Guests see and touch this part: the inside of a delivery robot's cargo bay. It must take a parcel 240 mm wide, 240 mm deep and 210 mm high, carry 10 kg, and wipe clean after a spilt drink.

Datum: robot axis at floor level, the open side toward -y, mm. It stands on eight M4 standoffs whose tops are at z = 640, at (±42, -144), (±100, -112), (±45, -15) and (±105, 90). A curved door with an inner radius of 193 turns past the mouth. Posts limit it to x = ±144 at the sides and y = 141 at the back; the plate above, with its nuts, to z = 886. A lamp with a 20 mm body goes through the back wall at x = 0, z = 845. Three screws in the plate above, at (±62, 122) and (-84, -69), must be reachable from inside. A separate lip, 7 mm high, is bonded across the floor at the mouth; it keeps spills in and stiffens the edge. Each floor screw has a nylon sealing washer, 9 mm across and 1 mm thick, under its head. We make 2,000 a year.

A one-piece tub has no seams for spills to enter, so I mould floor, walls and ceiling together in ABS, 2.5 mm thick. Vacuum forming would thin the corners badly, as the tub is over 320 mm deep behind a 277 mm mouth.

The core leaves through the mouth. The draft is in the sides and ceiling, so the floor stays level and bottles stand straight. Inside width falls from 277 mm near the mouth to about 271 mm at the back, and the height is at least 233 mm. Corners along the tub have a 16 mm outside radius and those at the back 12 mm, for wiping.

The mouth is trimmed to a radius of 190 mm, which leaves 3 mm to the door. Eight 5 mm holes in the floor take the screws, which only hold the tub down. The standoffs bear the payload: 12 N each on average, but up to 98 N where a small load stands right over one. On a standoff 7 mm across flats, less the hole, that is 98 N / 23 mm² = 4.3 MPa, far below the 40 MPa or so at which ABS yields. Between the standoffs the floor bends, and that strains it more. The widest gap is at the back, where four standoffs lie on a circle of 105 mm radius about (0, 80). Taken as a disc resting on that circle, with 98 N on a spot 60 mm across, the floor bears a moment of 98 / 4π × (1.35 × ln(105 / 30) + 1) = 21 N·mm per mm, and so 6 × 21 / 2.5² = 20 MPa, half the yield stress. The same model gives a sag of about 16 mm. It is rough, as it leaves out the stiff back wall and puts a full ring in place of four points, so I'd stand 10 kg there on a first moulding. If the floor sags too far, it needs a ninth standoff at (0, 80). The lamp's hole is 20.2 mm, and three 10 mm holes in the ceiling let a key reach the screws above.

CAD program (FreeCAD, mm):

```python
"""Liner."""

import math

import FreeCAD as App
import Part
from FreeCAD import Vector

THIN = 2.5  # wall thickness
DRAFT = math.tan(math.radians(1))
OPENING_Z = 884
DRIVE_Z = 888


def both(*points):
    """Each point and its mirror image across the robot's middle."""
    return [(side * p[0], *p[1:]) for p in points for side in (-1, 1)]


CAP_POSTS = both((62, 122)) + [(-84, -69)]
BAY_W, BAY_BACK, BAY_R, BAY_Z = 277, 140, 190, 640  # liner: inside width at the mouth, back, trim radius, underside
BAY_FEET = both((42, -144), (100, -112), (45, -15), (105, 90))
LAMP_Z = 845


def rounded_rectangle(x0, x1, z0, z1, r, y):
    """A wire in x and z, at the given y."""
    k = r * (1 - math.sqrt(0.5))  # from the sharp corner to the middle of the arc, in x and in z

    def p(x, z):
        return Vector(x, y, z)

    return Part.Wire([
        Part.LineSegment(p(x0 + r, z0), p(x1 - r, z0)).toShape(),
        Part.Arc(p(x1 - r, z0), p(x1 - k, z0 + k), p(x1, z0 + r)).toShape(),
        Part.LineSegment(p(x1, z0 + r), p(x1, z1 - r)).toShape(),
        Part.Arc(p(x1, z1 - r), p(x1 - k, z1 - k), p(x1 - r, z1)).toShape(),
        Part.LineSegment(p(x1 - r, z1), p(x0 + r, z1)).toShape(),
        Part.Arc(p(x0 + r, z1), p(x0 + k, z1 - k), p(x0, z1 - r)).toShape(),
        Part.LineSegment(p(x0, z1 - r), p(x0, z0 + r)).toShape(),
        Part.Arc(p(x0, z0 + r), p(x0 + k, z0 + k), p(x0 + r, z0)).toShape(),
    ])


def rod(d, start, way, length):
    return Part.makeCylinder(d / 2, length, Vector(*start), Vector(*way))


def bay(inset=0.0):
    # The liner's tub: a level floor, with the draft in the sides and the ceiling
    sections = []
    for y in (-200, BAY_BACK + 5):
        width, top = BAY_W + 2 * THIN - 1.2 * DRAFT * (y + 135), OPENING_Z + 2 - 1.2 * DRAFT * (y + 200)
        x = width / 2 - inset
        sections.append(rounded_rectangle(-x, x, BAY_Z + inset, top - inset, 16 - inset, y))
    solid = Part.makeLoft(sections, True, True)

    # The back leans with the draft
    z0, z1 = BAY_Z - 40, BAY_Z + 260
    y0, y1 = [BAY_BACK - 3 - inset + 0.6 * DRAFT * (z - BAY_Z) for z in (z0, z1)]
    behind = Part.makePolygon([
        Vector(-200, y0, z0),
        Vector(-200, BAY_BACK + 30, z0),
        Vector(-200, BAY_BACK + 30, z1),
        Vector(-200, y1, z1),
        Vector(-200, y0, z0),
    ])
    solid = solid.cut(Part.Face(behind).extrude(Vector(400, 0, 0)))

    back = max(solid.Faces, key=lambda f: f.CenterOfMass.y)
    return solid.makeFillet(12 - inset, back.Edges)


drilled = True

liner = bay().cut(bay(THIN))
mouth = Part.makeBox(400, 160, 300, Vector(-200, -260, 600))
liner = liner.cut(mouth.cut(rod(2 * BAY_R, (0, 0, 600), (0, 0, 1), 300)))  # the mouth follows the door
liner = liner.cut(rod(20.2, (0, BAY_BACK, LAMP_Z), (0, -1, 0), 8))  # lamp
if drilled:
    liner = liner.cut([rod(5, (x, y, BAY_Z), (0, 0, 1), 5) for x, y in BAY_FEET])
    liner = liner.cut([rod(10, (x, y, DRIVE_Z), (0, 0, -1), 15) for x, y in CAP_POSTS])  # way to the three screws in the plate above

result = liner
Part.show(result)
```
